We need the top plate of a centrifuge's chassis. It surrounds the chamber's mouth and carries the lid's hinges and locks.

Datum: rotor axis, x right, y back, z up from the bench; top face at z 290.

- Posts, M8, below: (±186, 276), (±227, −187).
- Gasket: 472 mm round opening.
- Side panels: x −275.5 and 450.5; M4 at y −250, 0, 250, z 275.
- Back plate: y 297.5; M4 at x −253 and 430, z 254; x ±43, ±129 and ±215, z 260; x ±119, 301 and 373, z 279.
- Hinges, 64 wide, inside the rear face: M4 screws from behind, heads flush, at x ±191 and 24 either side, z 269.
- Catches, 17 × 4, drop through at (±190, −270).
- Locks, below: M6 at x −220, −159, 160, 221, y −278 and −254, adjustable by 0.5 mm.
- Gas spring, 18 across: x −249, sweeping y 225 to 275.
- Front cover, on top: M4 at x −255, −90, 90, 260 and 430, y −295.
- Side cover, on top: 4.2 mm tapping screws from below at (305, −274) and (380, −274).
- Earth terminal, M4, below: (330, 268).

The hinges pull up with 600 N together. Wiped with ethanol. 2,500 a year.

The deck has to join faces on three sides and take screws from all of them, so I bend it from one sheet of mild steel S235. Laser cutting suits its many openings and needs no tool of its own. The flange holes at z 279 and 275 end only 1 and 5 mm from the bends, which would pull them out of round, so these are drilled and tapped after bending.

The sheet is 4 mm thick. An M4 thread then has 5.7 turns, so the panels and back plate need no nuts. All bends share a 4 mm inside radius.

The side flanges are 24 mm deep. The rear one is 44 mm, because it takes the hinge screws at z 269 and the back plate's screws down to z 254. Two notches 83 mm wide let the hinges' knuckles in.

The lock holes are 7 mm for M6 screws, which gives the 0.5 mm of adjustment. The catches pass through 21 × 18 mm slots, and the gas spring through one 86 mm long and 21 mm wide. Powder coating protects the steel from spills and wiping. The threads and the underside round the earth hole are masked, so that the screws turn in and the earth terminal meets bare steel.

The part in build123d (millimetres):

```python
"""Deck."""

from build123d import *

UP, DOWN, FORE, AFT, WEST, EAST = (0, 0, 1), (0, 0, -1), (0, -1, 0), (0, 1, 0), (-1, 0, 0), (1, 0, 0)
CUT = Mode.SUBTRACT


def mirrored(*points):
    return [(side * x, *rest) for x, *rest in points for side in (-1, 1)]


BACK = 303
TAB_X = 373
SIDE_COVER_SCREWS = [(305, -274), (380, -274)]
COVER_SCREWS = (-255, -90, 90, 260, 430)
COVER_TOP_Y = -295
BASE_Z = 13
BASE_T = 8
FLOOR = BASE_Z + BASE_T
CASE_X0 = -275.5
CASE_X1 = 450.5
CASE_FRONT = -304
CASE_BACK = 297.5
DECK_Z, DECK_T, DECK_SIDE, DECK_REAR = 290, 4, 24, 44
POSTS = mirrored((186, 276), (227, -187))
MOUTH_R = 236
STRUT_X, STRUT_SLOT = -249, (241, 86, 21)  # y of its middle, length, width
SIDE_SCREWS = [(y, z) for y in (-250, 0, 250) for z in (BASE_Z + BASE_T / 2, 275)]
TOP_ROW_Z = 279  # clear of the deck's bend
BACK_SCREWS = [(-253, 254), (430, 254), (-119, TOP_ROW_Z), (119, TOP_ROW_Z), (301, TOP_ROW_Z), (201, BASE_Z + BASE_T / 2), (11, BASE_Z + BASE_T / 2)]
TAB_SCREW = (TAB_X, TOP_ROW_Z)
DECK_EARTH = (330, 268)
RAIL_SCREWS = mirrored((43, 260), (129, 260), (215, 260))
BOWL_TOP = DECK_Z - DECK_T
HINGE_X = 191
HINGE_NOTCH = (141, 224, 286.5, 277)  # from x, to x, y in the deck, z in its flange
HINGE_LOW = mirrored(*[(HINGE_X + dx, 269) for dx in (-24, 0, 24)])
LOCK_X = (-190, 190)
LOCK_Y = -270
LOCK_Z = 240
HOOK_Z = 10
HOOK_T = 6
HOOK_MID = HOOK_Z + HOOK_T / 2
LOCKS = [Plane((x - HOOK_MID, LOCK_Y, LOCK_Z), AFT, EAST).location for x in LOCK_X]
LOCK_SCREWS, CHEEK_SCREWS = ([(x, z) for x in (-8, 16)] for z in (-17, 44))  # from each lock's own origin: x toward the back, z to the right
CATCH_W = 17


def outline(points):
    """A face through points (u, v) or (u, v, corner radius)."""
    face = Face(Wire.make_polygon([p[:2] for p in points]))
    for u, v, r in (p for p in points if len(p) > 2):
        face = face.fillet_2d(r, [face.vertices().sort_by_distance((u, v, 0))[0]])
    return face if face.normal_at().Z > 0 else -face


def block(x0, x1, y0, y1, z0, z1):
    return Solid.make_box(abs(x1 - x0), abs(y1 - y0), abs(z1 - z0), Plane((min(x0, x1), min(y0, y1), min(z0, z1))))


def rod(d, length, start=(0, 0, 0), way=UP):
    return Solid.make_cylinder(d / 2, length, Plane(start, z_dir=way))


def drilled(d, depth, places, way):
    return [rod(d, depth, p, way) for p in places]


def level(points, z):
    return [(x, y, z) for x, y in points]


def rear(points, y):
    return [(x, y, z) for x, z in points]


def flange(start, end, out, way, t, height):
    """A right-angled bend of inside radius t and its leg. It leaves the sheet's outer face between start and end, toward out, and turns toward way."""
    start, end, out, way = map(Vector, (start, end, out, way))
    section = outline([(0, 0), (3 * t, 0), (3 * t, height), (0, height)]) & outline([(-t, 0), (2 * t, 0, 2 * t), (2 * t, height), (t, height), (t, t, t), (-t, t)])
    return Solid.extrude(Plane(start, out, out.cross(way)) * section, end - start)


LOCK_HOLES = [tuple((at * Pos(x, 0, z)).position)[:2] for at in LOCKS for x, z in LOCK_SCREWS + CHEEK_SCREWS]
DECK_TAPS = [(x, COVER_TOP_Y) for x in COVER_SCREWS]

x0, x1, y1 = CASE_X0 + 2 * DECK_T, CASE_X1 - 2 * DECK_T, CASE_BACK - 2 * DECK_T
with BuildPart() as deck:
    add(block(x0, x1, CASE_FRONT, y1, BOWL_TOP, DECK_Z))
    for x, out in ((x0, WEST), (x1, EAST)):
        add(flange((x, CASE_FRONT + 20, DECK_Z), (x, y1 - 6, DECK_Z), out, DOWN, DECK_T, DECK_SIDE))
    add(flange((x0 + 6, y1, DECK_Z), (x1 - 6, y1, DECK_Z), AFT, DOWN, DECK_T, DECK_REAR))
    with BuildSketch(Plane.XY.offset(DECK_Z)):
        Circle(MOUTH_R)
        with Locations((STRUT_X, STRUT_SLOT[0])):
            SlotOverall(*STRUT_SLOT[1:], rotation=90)
        with Locations(*[(x, LOCK_Y + 3) for x in LOCK_X]):
            RectangleRounded(CATCH_W + 4, 18, 2)
    extrude(amount=-DECK_T, mode=CUT)
    add([block(s * HINGE_NOTCH[0], s * HINGE_NOTCH[1], HINGE_NOTCH[2], BACK, HINGE_NOTCH[3], DECK_Z) for s in (-1, 1)], mode=CUT)
    for d, points in ((9, POSTS), (4, DECK_TAPS), (4.5, [DECK_EARTH] + SIDE_COVER_SCREWS), (7, LOCK_HOLES)):  # the last are wide, to set each lock to its catch
        add(drilled(d, DECK_T, level(points, DECK_Z), DOWN), mode=CUT)
    for x, way in ((CASE_X0, EAST), (CASE_X1, WEST)):
        add(drilled(4, DECK_T, [(x, y, z) for y, z in SIDE_SCREWS if z > FLOOR], way), mode=CUT)
    add(drilled(4, DECK_T, rear([p for p in BACK_SCREWS if p[1] > FLOOR] + RAIL_SCREWS + [TAB_SCREW], CASE_BACK), FORE), mode=CUT)
    with Locations(*[Plane(p, z_dir=AFT) for p in rear(HINGE_LOW, CASE_BACK)]):
        CounterSinkHole(2.25, 4.5, DECK_T, 90)

result = deck.part
```
